A servo motor drives a robot joint through a pinion shaft. This part carries the motor on the joint's housing. Heights are from the housing face.
- Housing: 80 mm bore, with a pinion bearing, or the spacer on it, that ends 14 mm down and must be kept in place; a 2.8 mm chamfer at the bore's mouth, for an 80 × 2 O-ring; four M8 threads on a 97 mm circle.
- Motor face at 150 mm: 114.3 mm pilot, 3 mm high; four M12 screws on a 200 mm circle; 180 mm square flange; 30 kg.
- The 50 mm pinion shaft passes through and ends at 140. Its second bearing, 50 × 72 × 12, lies at 84 to 96 and needs a seat.
- Gear oil must not reach the motor; a 50 × 72 × 8 lip seal is available.
- The shaft's clamping screw, at 131, must be reachable with the motor fitted.
- Peak motor torque 86 Nm, any mounting attitude.
- 1,350 a year.

The bearing seat, both pilots and the seal seat must share one axis, so I turn the part from aluminium bar. A 79.94 mm spigot centres it in the housing. Its nose ends 13.8 mm down, 0.2 short of the pinion bearing or its spacer, and so keeps that in place without clamping it.

The second bearing enters from below, into a 72 mm seat. The lip seal enters from above, behind a 65 mm lip. The O-ring goes round the spigot, and the adapter's face presses it into the housing's chamfer. Without it, oil would creep under that face to the M8 holes and up them to the motor.

A 135 mm neck is enough for the M8 circle; the top widens to 240 mm for the motor's screws, with four flats 186 apart beside the square flange. The M8 screws pass down the neck from inside the motor's pilot bore, so they need no outer flange. I tighten them to only 15 kN each, to spare the aluminium under their heads. At a friction of 0.1 they still hold 4 × 15 × 0.1 × 48.5 = 291 Nm, well over 86.

A plugged M10 × 1 side hole at 131 mm lets a key reach the clamping screw.

The part in CadQuery (millimetres):

```python
"""Motor adapter."""

import cadquery as cq

SLIP = 0.06
SNUG = 0.012
ADAPTER_HIGH, ADAPTER_NECK, ADAPTER_DISC, ADAPTER_FLATS, ADAPTER_STEP = 150, 135, 240, 186, 120
ADAPTER_SPIGOT, ADAPTER_FLOOR = 80, 110
ADAPTER_BOLTS = 97
MOTOR_PILOT, MOTOR_BOLTS = 114.3, 200  # 180 servo flange
ADAPTER_NOSE, END_PLAY, SLEEVE_BEARING = 14, 0.2, 84
NOSE_END = END_PLAY - ADAPTER_NOSE
SPIGOT_R = (ADAPTER_SPIGOT - SLIP) / 2
NECK_R, DISC_R, PILOT_R = ADAPTER_NECK / 2, ADAPTER_DISC / 2, MOTOR_PILOT / 2
BEARING_R = (72 - SNUG) / 2
ADAPTER = [
    (36.5, NOSE_END + 0.5), (37, NOSE_END),
    (SPIGOT_R - 1, NOSE_END), (SPIGOT_R, NOSE_END + 1),
    (SPIGOT_R, 0),
    (NECK_R - 1, 0), (NECK_R, 1),
    (NECK_R, 80),
    (DISC_R, 86),
    (DISC_R, ADAPTER_HIGH - 1), (DISC_R - 1, ADAPTER_HIGH),
    (PILOT_R + 1, ADAPTER_HIGH), (PILOT_R, ADAPTER_HIGH - 1),
    (PILOT_R, ADAPTER_FLOOR),
    (37, ADAPTER_FLOOR), (36, ADAPTER_FLOOR - 1),
    (36, ADAPTER_FLOOR - 10),
    (32.5, ADAPTER_FLOOR - 10),
    (32.5, SLEEVE_BEARING + 13),
    (BEARING_R, SLEEVE_BEARING + 13),
    (BEARING_R, SLEEVE_BEARING - 2),
    (36.5, SLEEVE_BEARING - 4),
]
SLEEVE_LOCK = 131
# a key reaches the shaft's clamping screw through it
KEY_HOLE = cq.Plane(origin=(0, ADAPTER_FLATS / 2, SLEEVE_LOCK), xDir=(1, 0, 0), normal=(0, 1, 0))


def rim(r, z):
    """Picks the circular edge of radius r at height z."""
    return lambda e: abs(e.radius() - r) < 0.01 and abs(e.Center().z - z) < 0.01


adapter = cq.Workplane("XZ").polyline(ADAPTER).close().revolve(360, (0, 0, 0), (0, 1, 0))
adapter = adapter.edges("%CIRCLE").filter(rim(NECK_R, 80)).fillet(14)
adapter = adapter.edges("%CIRCLE").filter(rim(DISC_R, 86)).fillet(4)

# four flats around the motor end
flats = (
    cq.Workplane("XY", origin=(0, 0, ADAPTER_STEP))
    .rect(ADAPTER_DISC + 20, ADAPTER_DISC + 20)
    .rect(ADAPTER_FLATS, ADAPTER_FLATS)
    .extrude(40)
)
adapter = adapter.cut(flats)

# motor screws, M12
adapter = (
    adapter.copyWorkplane(cq.Workplane("XY", origin=(0, 0, ADAPTER_HIGH)))
    .polarArray(MOTOR_BOLTS / 2, 45, 360, 4)
    .cboreHole(10.2, 12, 26, 26 + 3 * 1.75)
)

# adapter screws
adapter = (
    adapter.copyWorkplane(cq.Workplane("XY", origin=(0, 0, ADAPTER_FLOOR)))
    .polarArray(ADAPTER_BOLTS / 2, 45, 360, 4)
    .hole(9, ADAPTER_FLOOR)
)

# oil way and oil plug
adapter = (
    adapter.copyWorkplane(cq.Workplane(KEY_HOLE))
    .pushPoints([(0, 0)])
    .cboreHole(9, 10, 13, 38)
)

result = adapter
```
